This link joins the shoulder and elbow of a large robot, stands to the left of the load's plane, and takes up to 20 kN m of bending plus twist; 1,500 are made yearly. With the shoulder axis as datum, z along the link, x forward and y left from the load's plane (mm), the shoulder reducer's 280 carrier seats at y = 70 with 21 M16 in three groups on 226, and the elbow reducer's 244 carrier at z = 1,075, y = 168, with 18 M16 in three groups on 200; an 8 mm pin clocks each carrier, at x = −113 in the shoulder and x = −100 in the elbow, level with the axis. A balancing rod pulls 24.4 kN at x = −236, z = −29, y = 158 through a 46 wide eye between 3.95 mm washers, on a pin stepped from 50 to 40; rubber stops meet the link 222 from the shoulder axis (60° and 72° up from x) and are carried by it 202 from the elbow axis (87.5° and 107° down), and a 25 mm cable bundle must pass along it under guard.

Load beside the link means twist as well as bending, so I choose a closed box and cast it in ductile iron round a long core. The beam is about 270 × 122 mm at z = 740, with 12 mm walls. Even the full 20 kN m there gives 20 × 10⁶ / 580,000 = 34 MPa, which leaves the size to stiffness.

The hollow also guards the cables for some 300 mm; below and above that they lie along the link's left side, clamped, with only their sleeve round them. They enter and leave by two windows, 64 × 140 mm, in the left wall, close to the neutral axis where they cost little strength. The brief wants the bundle under guard all along the link, so this falls short: a sheet-steel hood must still cover it from each window to the nearest clamp, on M6 holes to be tapped in the left wall; the model still lacks these holes.

Each hub is recessed from the left, so its M16 screws reach the reducer through solid metal. The rod's eye sits in a 54.2 mm slot between two cheeks, so its pin is held at both ends. The shoulder's stop lug grows from its hub, the elbow's from the beam's right wall. The beam's walls taper 2° from the parting at y = 200, and three core holes are plugged afterwards. The cheeks' rims and the stop lugs' faces taper at least as much: straight walls, up to 108 mm high, would tear the sand as the pattern is drawn. The lugs keep their angles at the middle of the rubber; the lean brings one edge of it less than 1 mm forward, which the rubber takes up. The elbow's two rubber stops lie flat on their leaning faces, with the screw holes square to them.

CAD program (build123d, mm):

```python
"""Lower arm, from the shoulder (J2) to the elbow (J3)."""

import functools
import math
from collections import namedtuple
from build123d import *

ARM_LENGTH = 1075
STOCK, DRAFT, LEAD_IN = 4, 2, 1  # machining stock, draft in degrees, chamfer at the mouth of a seat
DRILL_POINT = 140
PITCH = {3: 0.5, 4: 0.7, 5: 0.8, 6: 1, 8: 1.25, 10: 1.5, 12: 1.75, 16: 2, 20: 2.5}
TAP_DRILL = {3: 2.5, 4: 3.3, 5: 4.2, 6: 5, 8: 6.8, 10: 8.5, 12: 10.2, 16: 14, 20: 17.5}
CLEARANCE = {3: 3.4, 4: 4.5, 5: 5.5, 6: 6.6, 8: 9, 10: 11, 12: 13.5, 16: 17.5, 20: 24}
DOWEL = (8, 20)
DOWEL_HOLE = 11
Reducer = namedtuple("Reducer", "flange thick pilot sunk carrier back front bore")
J2_REDUCER = Reducer(372, 26, 316, 40, 280, -72, 40, 55)
J3_REDUCER = Reducer(324, 45, 276, 35, 244, -72, 58, 55)
LEDGE_ROOT = 3
BALANCER_Y = 158
ARM_ROWS = [(0, -180, 184, 72, 226, 22), (110, -152, 211, 74, 246, 22), (240, -96, 222, 98, 266, 24), (380, -68, 223, 130, 281, 26), (550, -60, 220, 153, 288, 26),
            (740, -62, 208, 166, 288, 26), (880, -90, 188, 169, 286, 24), (985, -130, 163, 169, 284, 22), (1075, -144, 146, 169, 282, 22)]
ARM_PARTING, ARM_WALL = 200, 12
HUB2_R, HUB2_Y, HUB2_RECESS, HUB2_FLOOR = 192, (62, 235), 296, 182
HUB3_R, HUB3_Y, HUB3_RECESS, HUB3_FLOOR = 153, (160, 290), 250, 205
CRANK = (-236, -29)
CLEVIS_Y, CLEVIS_GAP = (92, 226), 54.2  # the faced eye and its two washers have 0.3 of play
WINDOWS = ((40, 465), (55, 760))
J2_LUG = (60, 72)  # the two faces of the lug that meets the shoulder's rubber stops, degrees from the arm's front
HARNESS_COVER = (146, 264)  # between the windows
CORE_HOLE, HUB2_RING, HUB2_PRINTS = 40, (134, 179), (-90, 30, 150)  # the long core stands in the drag on two core holes, and on three prints under its ring in the J2 hub
HUB2_WINDOW = (36, 120, 194, 226)  # from the hub's recess into the beam: from and to which angle, and which y
CLAMP_SPAN = 64
X, Y, Z = Vector(1, 0, 0), Vector(0, 1, 0), Vector(0, 0, 1)


def polar(r, angle, about=(0, 0)):
    return about[0] + r * math.cos(math.radians(angle)), about[1] + r * math.sin(math.radians(angle))


def ring(d, count, first=0):
    """Even places on a bolt circle."""
    return [polar(d / 2, first + 360 * k / count) for k in range(count)]


def groups(d, middles, count, step):
    """Places on a bolt circle in groups about the given angles."""
    return [polar(d / 2, a + step * (k - (count - 1) / 2)) for a in middles for k in range(count)]


def corners(u, v):
    return [(u, v), (-u, v), (-u, -v), (u, -v)]


def face(origin, way):
    """A face at origin that looks along way; its u runs along x, or along y if it looks along x."""
    way = Vector(way).normalized()
    u = Y if abs(way.X) > 0.99 else X
    return Plane(origin, u - way * u.dot(way), way)


def seat_on(plane, spots=((0, 0),), lift=0, turn=0):
    return [plane.location * Location((u, v, lift), (0, 0, turn)) for u, v in spots]


def pad_face(centre, y, r, angle, sense, lean=0):
    """The face of a stop on a ray from an axis along y; it looks round the axis, and its draft turns it toward -y."""
    x, z = polar(r, angle, centre)
    c, s = polar(1, angle)
    return Plane((x, y, z), (c, 0, s), (-s * sense, -math.tan(math.radians(lean)), c * sense))


J2_CARRIER_BOLTS, J3_CARRIER_BOLTS = groups(226, (0, 120, 240), 7, 15), groups(200, (0, 120, 240), 6, 17)
PIN_SCREWS = ring(70, 4, 45)
CLAMP_SCREWS = [(-CLAMP_SPAN / 2, 0), (CLAMP_SPAN / 2, 0)]
PAD_SCREWS = [(-12, 0), (12, 0)]
BRACKET_SCREWS = [polar(139, a) for a in (52, 128)]
HARNESS_COVER_SCREWS = corners(62, 106)
CENTRE = [(0, 0)]
CARRIER_DOWEL = {1: [(150, 0)], 2: [(-113, 0)], 3: [(-100, 0)], 4: [(-69, 0)], 5: [(61, 0)], 6: [polar(50, 45)]}
Facing = namedtuple("Facing", "plane d spots height", defaults=(CENTRE, STOCK + 1))
Seat = namedtuple("Seat", "plane d depth spots fit", defaults=(CENTRE, True))
Spot = namedtuple("Spot", "plane d height spots")
Drill = namedtuple("Drill", "plane d depth spots point", defaults=(DRILL_POINT,))
Pad = namedtuple("Pad", "plane d")
Ream = namedtuple("Ream", "plane d depth spots")
Spigot = namedtuple("Spigot", "plane d outer height")
Tap = namedtuple("Tap", "plane d depth spots drilled point", defaults=(0, DRILL_POINT))
Groove = namedtuple("Groove", "plane d depth spots", defaults=(CENTRE,))
Backface = namedtuple("Backface", "plane d outer height")  # the far side of a flange, cut past its rim
Track = namedtuple("Track", "plane d wide height")  # a floor between two walls, d apart
Flank = namedtuple("Flank", "plane d depth")  # an upright face, d wide, that looks along -u; it is cut from above with the rim of a disc cutter
Ledge = namedtuple("Ledge", "plane d outer depth")  # a step on either side of a tongue d thick
Backspot = namedtuple("Backspot", "plane d depth")  # a face inside a fork, cut through the bore
Bore = namedtuple("Bore", "plane d depth")  # finishes a hole that another set-up has roughed


def drilled_depth(tap):
    return tap.drilled or tap.depth + 3 * PITCH[tap.d]


def dowel_hole(plane, spots):
    return Ream(plane, DOWEL[0], DOWEL_HOLE, spots)


HUB2_RIGHT, HUB3_RIGHT = face((0, HUB2_Y[0], 0), -Y), face((0, HUB3_Y[0], ARM_LENGTH), -Y)
HUB2_BOLTS, HUB3_BOLTS = face((0, HUB2_FLOOR, 0), Y), face((0, HUB3_FLOOR, ARM_LENGTH), Y)
HUB3_LEFT = face((0, HUB3_Y[1], ARM_LENGTH), Y)
CLEVIS_FACE = face((CRANK[0], CLEVIS_Y[1], CRANK[1]), Y)
CHEEKS = [face((CRANK[0], BALANCER_Y + side * CLEVIS_GAP / 2, CRANK[1]), Y) for side in (-1, 1)]
SPACER_SUNK = 3
ARM_CLAMP = Plane((-25, 274, 245), (0.96, 0, -0.28), Y)
ARM_COVER = face((56, HUB3_Y[1], 612), Y)
ARM_CAPS = [face((66, 129, 352), -Y), face((76, 168, 754), -Y), face((78, 273, 345), Y)]
J3_STOPS = (-87.5, -107)  # the two faces of the lug under the elbow, degrees from the arm's front
J3_PADS = [pad_face((0, ARM_LENGTH), 155, 202, a, sense, DRAFT) for a, sense in zip(J3_STOPS, (1, -1))]
ARM_PLUGS = [face((side * x, y, z + side * up), Y) for x, y, z, up in ((0, HUB2_FLOOR + 22, 0, 64), (48, HUB3_FLOOR + 12, ARM_LENGTH, 20)) for side in (1, -1)]  # they hold the casting on the mill, and later are the grease outlets of J2 and J3
ARM_CUTS = [
    Facing(HUB2_RIGHT, 2 * HUB2_R), Seat(HUB2_RIGHT, J2_REDUCER.carrier, 8), Facing(HUB3_RIGHT, 2 * HUB3_R + 4), Seat(HUB3_RIGHT, J3_REDUCER.carrier, 8),
    Spot(HUB2_BOLTS, 27, 8, J2_CARRIER_BOLTS), Drill(HUB2_BOLTS, CLEARANCE[16], 113, J2_CARRIER_BOLTS), dowel_hole(HUB2_RIGHT.offset(-8), CARRIER_DOWEL[2]),
    Spot(HUB3_BOLTS, 27, 8, J3_CARRIER_BOLTS), Drill(HUB3_BOLTS, CLEARANCE[16], 38, J3_CARRIER_BOLTS), dowel_hole(HUB3_RIGHT.offset(-8), CARRIER_DOWEL[3]),
    Facing(CLEVIS_FACE, 92, height=8), Seat(CLEVIS_FACE, 50, CLEVIS_Y[1] - CHEEKS[0].origin.Y + SPACER_SUNK), Tap(CLEVIS_FACE, 8, 16, PIN_SCREWS),
    Seat(face((CRANK[0], CLEVIS_Y[0], CRANK[1]), -Y), 39.4, 42, fit=False), Bore(CHEEKS[0].offset(-2), 40, 38), Backspot(CHEEKS[0].offset(STOCK), 80, STOCK), Backspot(CHEEKS[1], 80, STOCK),
    Tap(HUB3_LEFT, 6, 13, BRACKET_SCREWS), Tap(ARM_CLAMP, 6, 13, CLAMP_SCREWS),
    *[cut for f in ARM_CAPS for cut in (Facing(f, 50, height=14), Seat(f, CORE_HOLE, 20, fit=False))]]
ARM_HOLES = [*[Tap(f, 10, 14, CENTRE, 56) for f in ARM_PLUGS], *[Tap(f, 6, 13, PAD_SCREWS) for f in J3_PADS], Tap(ARM_COVER, 6, 12, HARNESS_COVER_SCREWS, 20)]


def outline(points):
    """A face in XY through (u, v) corners; a third figure rounds that corner."""
    edges, stops = [], []
    for k, p in enumerate(points):
        here = Vector(*p[:2])
        if len(p) < 3 or not p[2]:
            stops.append((here, None, here))
            continue
        back, on = ((Vector(*points[i % len(points)][:2]) - here).normalized() for i in (k - 1, k + 1))
        half = math.acos(back.dot(on)) / 2
        run = p[2] / math.tan(half)
        stops.append((here + back * run, here + (back + on).normalized() * (p[2] / math.sin(half) - p[2]), here + on * run))
    for (start, middle, end), (following, _, _) in zip(stops, stops[1:] + stops[:1]):
        if middle is not None:
            edges.append(Edge.make_three_point_arc(start, middle, end))
        if (following - end).length > 1e-6:
            edges.append(Edge.make_line(end, following))
    return Face(Wire(edges))


def half_section(points):
    """(radius, z) corners, ready to revolve about z."""
    return Plane.XZ * outline(points)


def spun(points, origin=(0, 0, 0), way=Z):
    """A body of revolution from (radius, height) corners about the line through origin along way."""
    return face(origin, way) * Solid.revolve(half_section(points), 360, Axis.Z)


def rod(d, start, end, origin=(0, 0, 0), way=Z):
    return Solid.make_cylinder(d / 2, end - start, face(Vector(origin) + Vector(way) * start, way))


def prism(points, start, end, way=Z, edge=0):
    """Corners (x, y), (x, z) or (y, z) drawn out along z, y or x, with the rims rounded."""
    plane = Plane.XY if way is Z else Plane.XZ if way is Y else Plane.YZ
    solid = Solid.extrude((plane * outline(points)).translate(way * start), way * (end - start))
    if edge:
        rims = [e for e in solid.edges() if abs((e.end_point() - e.start_point()).dot(way)) < 1e-6]
        solid = solid.fillet(edge, rims)
    return solid


def oblong(u0, u1, v0, v1, r=0):
    return [(u0, v0, r), (u1, v0, r), (u1, v1, r), (u0, v1, r)]


def drafted(points, z, height, angle=DRAFT):
    """Corners (x, y) at z, drawn up or down by height with draft."""
    inset, moved = abs(height) * math.tan(math.radians(angle)), []
    for k, p in enumerate(points):
        here = Vector(*p[:2])
        back, on = ((Vector(*points[i % len(points)][:2]) - here).normalized() for i in (k - 1, k + 1))
        q = here + (back + on) * (inset / on.cross(back).Z)
        moved.append((q.X, q.Y, *[max(r - inset, 1) for r in p[2:] if r]))
    return blended([(z, points), (z + height, moved)], ruled=True)


def blended(rows, way=Z, ruled=False):
    """A loft through (place, corners) rows along z, y or x."""
    plane = Plane.XY if way is Z else Plane.XZ if way is Y else Plane.YZ
    return Solid.make_loft([(plane * outline(points)).translate(way * at).outer_wire() for at, points in rows], ruled)


def bore_profile(d, depth, above=0.0, point=DRILL_POINT):
    return [(0, above), (d / 2, above), (d / 2, -depth), (0, -depth - d / 2 / math.tan(math.radians(point / 2)))]


def cutters(cut):
    """The metal that one machined feature takes away, a solid for each of its places."""
    r = cut.d / 2
    if isinstance(cut, Pad):
        return [cut.plane * prism(oblong(-r - 1, r + 1, -r - 1, r + 1), 0, STOCK + 1)]
    if isinstance(cut, Track):
        return [cut.plane * prism(oblong(-cut.wide / 2, cut.wide / 2, -r, r, 10), 0, cut.height)]
    if isinstance(cut, Flank):
        return [cut.plane * prism(oblong(-STOCK - 1, 0, -r, r), -cut.depth, 0)]
    if isinstance(cut, Ledge):
        return [cut.plane * prism(oblong(*sorted((side * r, side * cut.outer)), -cut.depth, 10, LEDGE_ROOT), -cut.outer, cut.outer, X) for side in (-1, 1)]
    if isinstance(cut, (Facing, Spot)):
        profile = [(0, 0), (r, 0), (r, cut.height), (0, cut.height)]
    elif isinstance(cut, Backface):
        profile = oblong(r, cut.outer / 2, -cut.height, 0)
    elif isinstance(cut, Spigot):
        profile = [(r, 0), (cut.outer / 2, 0), (cut.outer / 2, cut.height + 1), (r - LEAD_IN - 1, cut.height + 1), (r, cut.height - LEAD_IN)]
    elif isinstance(cut, Seat):
        mouth = [(r, -LEAD_IN), (r + LEAD_IN + 0.5, 0.5)] if cut.fit else [(r, 0.5)]
        profile = [(0, -cut.depth), (r, -cut.depth), *mouth, (0, 0.5)]
    elif isinstance(cut, (Groove, Backspot, Bore)):
        profile = [(0, -cut.depth), (r, -cut.depth), (r, 0), (0, 0)]
    elif isinstance(cut, Drill):
        profile = bore_profile(cut.d, cut.depth, 2, cut.point)
    elif isinstance(cut, Ream):
        profile = [(0, 2), (r, 2), (r, -cut.depth), (r - 0.15, -cut.depth), *bore_profile(cut.d - 0.3, cut.depth + 1)[2:]]
    else:
        core = TAP_DRILL[cut.d]
        profile = [(0, 2), (r, 2), (r, -cut.depth), (core / 2, -cut.depth), *bore_profile(core, drilled_depth(cut), point=cut.point)[2:]]
    solid = spun(profile)
    spots = CENTRE if isinstance(cut, (Spigot, Backface, Backspot, Bore)) else cut.spots
    return [at * solid for at in seat_on(cut.plane, spots, turn=7)]


def machine(cuts):
    """Takes the features out of the piece that is being built."""
    for kinds in ((Facing, Pad, Spigot, Backface, Track, Flank, Ledge), (Seat, Spot), (Drill, Ream, Tap, Groove, Backspot, Bore)):
        if tools := [solid for cut in cuts if isinstance(cut, kinds) for solid in cutters(cut)]:
            add(tools, mode=Mode.SUBTRACT, clean=False)


def blend(*seams):
    """Rounds inside corners of the piece that is being built; each seam is its middle and the radius."""
    for *middle, radius in seams:
        fillet(min(edges(), key=lambda e: (e @ 0.5 - Vector(middle)).length), radius)


def raw_casting(skin, rooms):
    with BuildPart() as casting:
        add(skin)
        for room in rooms:
            add(room, mode=Mode.SUBTRACT)
    return casting.part


def sector(centre, r0, r1, a0, a1, r=0):
    """Corners of a lug between two rays."""
    return [polar(r0, a0, centre), (*polar(r1, a0, centre), r), (*polar(r1, a1, centre), r), polar(r0, a1, centre)]


def arm_beam(wall=0):
    """The beam's skin, or its room inside a wall; each section is widest at the parting."""
    rows, lean = [], math.tan(math.radians(DRAFT))
    for z, rear, front, right, left, r in ARM_ROWS:
        rear, front, right, left, r = rear + wall, front - wall, right + wall, left - wall, r - wall / 2
        below, above = (ARM_PARTING - right) * lean, (left - ARM_PARTING) * lean
        rows.append((z, [(front, ARM_PARTING), (front - above, left, min(r, left - ARM_PARTING - 2)), (rear + above, left, min(r, left - ARM_PARTING - 2)), (rear, ARM_PARTING), (rear + below, right, r), (front - below, right, r)]))
    return blended(rows)


@functools.cache
def arm_skin():
    top = (0, 0, ARM_LENGTH)
    with BuildPart() as skin:
        add(arm_beam())
        add(spun([(0, HUB2_Y[0] - STOCK), (HUB2_R - 4, HUB2_Y[0] - STOCK), (HUB2_R, ARM_PARTING), (HUB2_R - 1, HUB2_Y[1], 18), (0, HUB2_Y[1])], way=Y))
        add(spun([(0, HUB3_Y[0] - STOCK), (HUB3_R - 1, HUB3_Y[0] - STOCK), (HUB3_R + 1, ARM_PARTING), (HUB3_R - 1, HUB3_Y[1], 5), (0, HUB3_Y[1])], top, Y))
        for end, rim in ((CLEVIS_Y[0], 0), (CLEVIS_Y[1] + STOCK, -1)):  # crank lug, widest at the parting
            half = face((0, ARM_PARTING, 0), -Y) * drafted([(-120, 125, 16), (-205, 50, 80), (CRANK[0] - 54, CRANK[1] + 46, 50), (CRANK[0] - 46, CRANK[1] - 54, 50), (-120, -128, 16)], 0, ARM_PARTING - end)
            add(half.fillet(8, half.edges().group_by(Axis.Y)[rim]))
        add(spun([(0, -30), (52, -30), (45, 0, 4), (0, 0)], ARM_CLAMP.origin, Y))
        add([face((0, 155, 0), -Y) * drafted(sector((0, ARM_LENGTH), 175, 230, J3_STOPS[1], J3_STOPS[0], 4), 0, high, angle)
             for high, angle in ((12, DRAFT), (-23, -DRAFT))])  # J3 stop lug, true to its angles at the middle of the rubber
        for d, floor, crown, boss, at in ((HUB2_RECESS, HUB2_FLOOR, 22, 94, (0, 0, 0)), (HUB3_RECESS, HUB3_FLOOR, 12, 80, top)):
            add(spun([(0, floor + crown), (boss - 4, floor + crown, 4), (boss, floor + 3, 3), (d / 2 - 5, floor + 3, 5), (d / 2, 300), (0, 300)], at, Y), mode=Mode.SUBTRACT)
        blend((59, 84, 179, 12), (-4, 261, 202, 12))
        add(ARM_COVER * drafted([(*p, 8) for p in corners(HARNESS_COVER[0] / 2 + 2, HARNESS_COVER[1] / 2 + 2)], -10, 10, 10))
        add(face((50, 154, 560), (0, -1, 0.09)) * drafted(oblong(-49, 49, -53, 53, 6), -5, 8, 15))  # pad for the foundry's marks
        add(blended([(y, sector((0, 0), r, top, J2_LUG[0] - flare, J2_LUG[1] + flare, 4))
                     for y, r, top, flare in ((-10, 200.5, 245, -0.2), (32, 199, 247, 0.25), (64, 199, 251.5, 5), (74, 183, 253, 6), (130, 183, 256, 6.7))], Y, True))  # J2 stop lug, rooted in the hub's rim; it has draft all round, and is true to its angles at y = 7, the middle of the rubber
    return skin.part


def hub_window():
    first, last, low, high = HUB2_WINDOW
    section = outline(oblong(HUB2_RECESS / 2 - 16, HUB2_R, low, high)).rotate(Axis.Y, -first)
    window = Solid.revolve(section, last - first, Axis((0, 0, 0), -Y))
    return window.fillet(8, [e for e in window.edges().filter_by(GeomType.LINE) if abs(e.tangent_at().Y) < 0.01])


@functools.cache
def arm_rooms():
    top = (0, 0, ARM_LENGTH)
    with BuildPart() as room:
        add(arm_beam(ARM_WALL))
        add([rod(2 * HUB2_R - 30, 0, 300, way=Y), rod(2 * HUB3_R - 10, 0, 300, top, Y)], mode=Mode.SUBTRACT)
        add(prism(oblong(-300, 300, -20, 90), 0, 300, Y), mode=Mode.SUBTRACT)
        add(prism(oblong(-300, 300, ARM_LENGTH - 95, ARM_LENGTH + 20), 0, 300, Y), mode=Mode.SUBTRACT)
        add(spun(oblong(*HUB2_RING, 90, 168, 10), way=Y).rotate(Axis.Y, 90))
        for x, z in WINDOWS:
            add(prism(oblong(x - 32, x + 32, z - 70, z + 70, 31), 240, 330, Y))
        add([f * spun([(0, -30), (CORE_HOLE / 2 - 2, -30), (CORE_HOLE / 2 - 4, 45), (0, 45)]) for f in ARM_CAPS])
        add([HUB2_RIGHT.location * Location((*polar(161, a), 0), (0, 0, a)) * drafted(oblong(-13, 13, -33, 33, 12), -45, 90, 1.5) for a in HUB2_PRINTS])
        add(hub_window())
    with BuildPart() as slot:
        add(prism(oblong(-320, -100, -160, 160), BALANCER_Y - CLEVIS_GAP / 2, BALANCER_Y + CLEVIS_GAP / 2, Y))
        add(rod(2 * HUB2_R - 4, 0, 300, way=Y), mode=Mode.SUBTRACT)
        add(rod(250, 0, 300, (CRANK[0], 0, CRANK[1]), Y), mode=Mode.INTERSECT)
        add([rod(76, -2.5, 2.5, f.origin, Y) for f in CHEEKS], mode=Mode.SUBTRACT)  # stock under the thrust washers
    hollows = [spun([(0, 30), (92, 30), (88, HUB2_FLOOR - 30, 12), (0, HUB2_FLOOR - 30)], way=Y), spun([(0, 130), (80, 130), (76, HUB3_FLOOR - 6, 10), (0, HUB3_FLOOR - 6)], top, Y)]
    return [room.part, slot.part, *hollows]


with BuildPart() as arm:
    add(raw_casting(arm_skin(), arm_rooms()))
    machine(ARM_CUTS + ARM_HOLES)

result = arm.part
```
